This panel closes the lower left flank of a driverless scrubber round its door and rear wheel, 300 times a year, and gets splashed and bumped. From the ground, the machine's centreline and its middle (rear positive), the body's outside is at 430 mm and ends at 664 mm in a tail corner of 80 mm radius, where a flat rear panel begins 362 mm from the centreline; a steel frame's face is at 418 mm; the wheel, 276 mm across, has its centre at 380 mm, 138 mm high. The nose ends at -391 mm, the upper body starts 666 mm high, a removable sill fills what lies below 306 mm and ahead of 304 mm, and the door covers -389 to 55 mm from 404 mm upward with a 65 mm corner and is pulled off by its lower edge at -313 mm. The panel is held from inside, without holes: four pads 8 mm thick are glued to its back 335 mm high, at -350, -205, 95 and 526 mm, and screwed from behind the frame, and three glued magnets hold its upper part to the frame.

The neighbours leave an L: a strip under the door, and a tall field behind it that wraps round the tail corner. I form it in one piece from 4 mm ABS, trim it and paint it. ABS takes bumps, and a large shallow shell suits a one-sided tool.

The joints to nose, door, sill and rear panel are 2 mm wide, enough for formed sheets that vary a little, and the one below the upper body is about 1 mm. The inner corner follows the door's with 67 mm radius, so that joint stays even.

Round the wheel the arch has a radius of 158 mm, which leaves 20 mm to the tyre. Below the door's edge a round notch, 16 mm deep and 55 mm wide, lets fingers get behind the door.

Two shallow sweeps are sunk into the face. They go no deeper than 6 mm, because the sheet's inside is then only 2 mm from the frame.

The model, in build123d:

```python
"""Left side cover."""

import math
from functools import cache
from build123d import *

HALF = 430
WALL = 4
GAP = 2
SEAM_Z, NOSE_SEAM_X, TAIL_X, TAIL_R, TAIL_Z = 666, -390, 664, 80, 180
SWOOSH = ((110, -162, -130, -30, -6, -1, -1), (200, -164, -131, -25, 3, 4, 4), (300, -166, -130, -5, 40, 6, 6), (400, -160, -122, 34, 87, 6, 6),
          (520, -138, -90, 95, 153, 6, 6), (666, -94, -38, 188, 253, 6, 6), (700, -84, -26, 212, 278, 6, 6))
ARCH_SWOOSH = ((135, 104, 139, 189, 211, -1, -1), (220, 107, 142, 206, 233, 4, 4), (305, 130, 169, 252, 295, 6, 5), (400, 172, 214, 350, 405, 6, 3),
               (480, 228, 281, 470, 530, 5, -1), (570, 321, 390, 540, 600, 3, -3), (650, 450, 520, 600, 660, -2, -5))
SWOOSH_DEPTH = 6
DOOR_X, DOOR_Z, DOOR_R, NOTCH_X = 55, 404, 65, -313
SILL_X = 305
SILL_Z = 307
AXLE_X = 380
WHEEL_D = 276
AXLE_Z = WHEEL_D / 2
ARCH_R = 158


def contour(*corners):
    """A face through corners (x, y) or (x, y, radius)."""
    points, ends, edges = [Vector(c[0], c[1]) for c in corners], [], []
    for k, (corner, p) in enumerate(zip(corners, points)):
        back, on = (points[k - 1] - p).normalized(), (points[(k + 1) % len(points)] - p).normalized()
        r, half = corner[2] if len(corner) > 2 else 0, math.radians(back.get_angle(on)) / 2
        reach = r / math.tan(half)
        ends.append((p + back * reach, p + (back + on).normalized() * (r / math.sin(half) - r) if r else None, p + on * reach))
    for (start, middle, end), following in zip(ends, ends[1:] + ends[:1]):
        if middle is not None:
            edges.append(Edge.make_three_point_arc(start, middle, end))
        if (following[0] - end).length > 1e-6:
            edges.append(Edge.make_line(end, following[0]))
    face = Face(Wire(edges))
    return face if face.normal_at().Z > 0 else -face


def holes(d, points):
    """Round holes in the sketch at hand."""
    with Locations(*points):
        Circle(d / 2, mode=Mode.SUBTRACT)


def prism(face, plane, start, end):
    return Solid.extrude(plane.offset(start) * face, plane.z_dir * (end - start))


def flank(face, side, start=250, end=480):
    """An outline in x and z, drawn through that side of the body."""
    return prism(face, Plane.XZ, -side * start, -side * end)


def swoosh(rows, side, grow):
    """What a swoosh takes out of that side."""
    wires = []
    for z, a, b, c, d, deep_front, deep_back in rows:
        front, back = HALF + grow - deep_front, HALF + grow - deep_back
        corners = ((b - 2 * (b - a), front + 2 * SWOOSH_DEPTH), (b, front), (c, back), (c + 2 * (d - c), back + 2 * SWOOSH_DEPTH), (c, back + 40), (b, front + 40))
        wires.append(Wire.make_polygon([(x, side * y, z) for x, y in corners]))
    return Solid.make_loft(wires)


@cache
def side_body(side, grow=0):
    """The lower flank with its two swooshes and its round tail corner."""
    outline = contour((-450, 0), (TAIL_X + grow, 0), (TAIL_X + grow, side * (HALF + grow), TAIL_R + grow), (-450, side * (HALF + grow)))
    return prism(outline, Plane.XY, 112, SEAM_Z + 20).cut(swoosh(SWOOSH, side, grow), swoosh(ARCH_SWOOSH, side, grow)).solid()


def shell(body, region, outer=0, inner=-WALL):
    """The part of a body's wall that lies in a region."""
    return (body(outer) & region).solid().cut(body(inner))


def side_outline():
    front, door, top = NOSE_SEAM_X + GAP / 2, DOOR_X + GAP, SEAM_Z - 1
    with BuildSketch() as s:
        add(contour((front, SILL_Z + 1), (SILL_X + 1, SILL_Z + 1, 8), (SILL_X + 1, TAIL_Z), (700, TAIL_Z), (700, top), (door, top),
                    (door, DOOR_Z - GAP, DOOR_R + GAP), (front, DOOR_Z - GAP)))
        holes(2 * ARCH_R, [(AXLE_X, AXLE_Z)])
        holes(64, [(NOTCH_X, DOOR_Z + 14)])
    return s.face()


side = -1
outline = side_outline()
side = side

with BuildPart() as p:
    add(shell(lambda grow: side_body(side, grow), flank(outline, side, HALF - TAIL_R + 14)))

result = p.part
```
